- One of two rails that hold a flight battery sideways on a quadcopter's deck and anchor its strap.
- The strap is 15 mm wide. It runs under the rail at mid-length and up round the pack.
- Worst pull: 40 N straight up on one rail.
- The deck is 2 mm thick. Two M2x5 screws come up through it, 23.4 mm apart, on the rail's centre line.
- Midway between them the button head of another screw stands 1.3 mm above the deck, partly under the rail. It must stay clear, with room for the strap above it.
- Hands and straps rub on the outboard side.
- 6,000 a year; mass matters.

The rail is a small bridge: two feet on the screws and a passage between them. The passage is 19.2 mm long at the deck and 17.2 at the top, for a 15 mm strap. Its height of 3.9 mm leaves 2.6 mm above the screw head.

Above it remains a beam 1.9 mm thick and 4.5 wide. Taking 40 N at mid-span, and counting only the 3.3 mm inside the bevel, the stress is (40 x 17.2 / 4) / (3.3 x 1.9² / 6) = 87 MPa. 6061-T6 aluminium yields near 275, so it suffices and machines cleanly.

The profile is milled with the rail on its side, which cuts passage and sloped ends in one set-up. The passage's upper corners have 1.1 mm radii. A 1.2 mm bevel eases the outboard top edge for hands and strap. The tight strap turns up out of the passage round the beam's lower outboard edge, and a square edge there would chafe it. So a 0.5 mm bevel runs round the passage's outboard rim; the stress above stands, as it leaves out the outer 1.2 mm of the beam. The M2 threads are 3.7 mm deep and take the 3 mm of screw that comes through the deck.

The model, in FreeCAD:

```python
"""Battery rail."""

import math
import FreeCAD as App
import Part
from FreeCAD import Vector

M2 = 2
M2_PILOT = 1.6
RAIL_L = 28.6
RAIL_W = 4.5
RAIL_H = 5.8
RAIL_END_CUT, RAIL_EDGE = 2.2, 1.2
STRAP_GAP_L, STRAP_GAP_H, STRAP_GAP_LEAN = 19.2, 3.9, 1  # takes a 15 mm battery strap
STRAP_EDGE = 0.5  # bevel where the tight strap turns up out of the passage
RAIL_SCREW_X, RAIL_THREAD, RAIL_DRILL = 11.7, 3.7, 4.4


def tapped_hole(thread, drilled):
    """A blind M2 hole from z = 0 upward, with the point of its drill."""
    r = M2_PILOT / 2
    hole = Part.makeCylinder(M2 / 2, thread)
    pilot = Part.makeCylinder(r, drilled)
    point = Part.makeCone(r, 0, r * math.tan(math.radians(31)), Vector(0, 0, drilled))
    return hole.multiFuse([pilot, point]).removeSplitter()


def rail_profile():
    end, foot = RAIL_L / 2, STRAP_GAP_L / 2
    right = [(foot - STRAP_GAP_LEAN, STRAP_GAP_H), (foot, 0), (end, 0), (end, RAIL_H - RAIL_END_CUT), (end - RAIL_END_CUT, RAIL_H)]
    outline = [*right, *[(-x, z) for x, z in reversed(right)]]
    points = [Vector(x, -RAIL_W / 2, z) for x, z in outline]
    return Part.Face(Part.makePolygon([*points, points[0]]))


def make_battery_rail():
    """Its bevelled face (+y) looks outboard."""
    rail = rail_profile().extrude(Vector(0, RAIL_W, 0))

    # upper corners of the strap passage
    corner_x = STRAP_GAP_L / 2 - STRAP_GAP_LEAN
    corners = [e for e in rail.Edges
               if abs(abs(e.CenterOfMass.x) - corner_x) < 0.01 and abs(e.CenterOfMass.z - STRAP_GAP_H) < 0.01]
    rail = rail.makeFillet(1.1, corners)

    rim = [e for e in rail.Edges if e.CenterOfMass.y > RAIL_W / 2 - 0.01]
    rail = rail.makeChamfer(RAIL_EDGE, [e for e in rim if abs(e.CenterOfMass.x) > RAIL_L / 2 - RAIL_END_CUT or e.CenterOfMass.z > RAIL_H - 0.1])
    rim = [e for e in rail.Edges if e.CenterOfMass.y > RAIL_W / 2 - 0.01]
    rail = rail.makeChamfer(STRAP_EDGE, [e for e in rim if abs(e.CenterOfMass.x) < STRAP_GAP_L / 2 and e.CenterOfMass.z < STRAP_GAP_H + 0.1])

    hole = tapped_hole(RAIL_THREAD, RAIL_DRILL)
    for x in (-RAIL_SCREW_X, RAIL_SCREW_X):
        rail = rail.cut(hole.translated(Vector(x, 0, 0)))
    return rail


result = make_battery_rail()
Part.show(result)
```
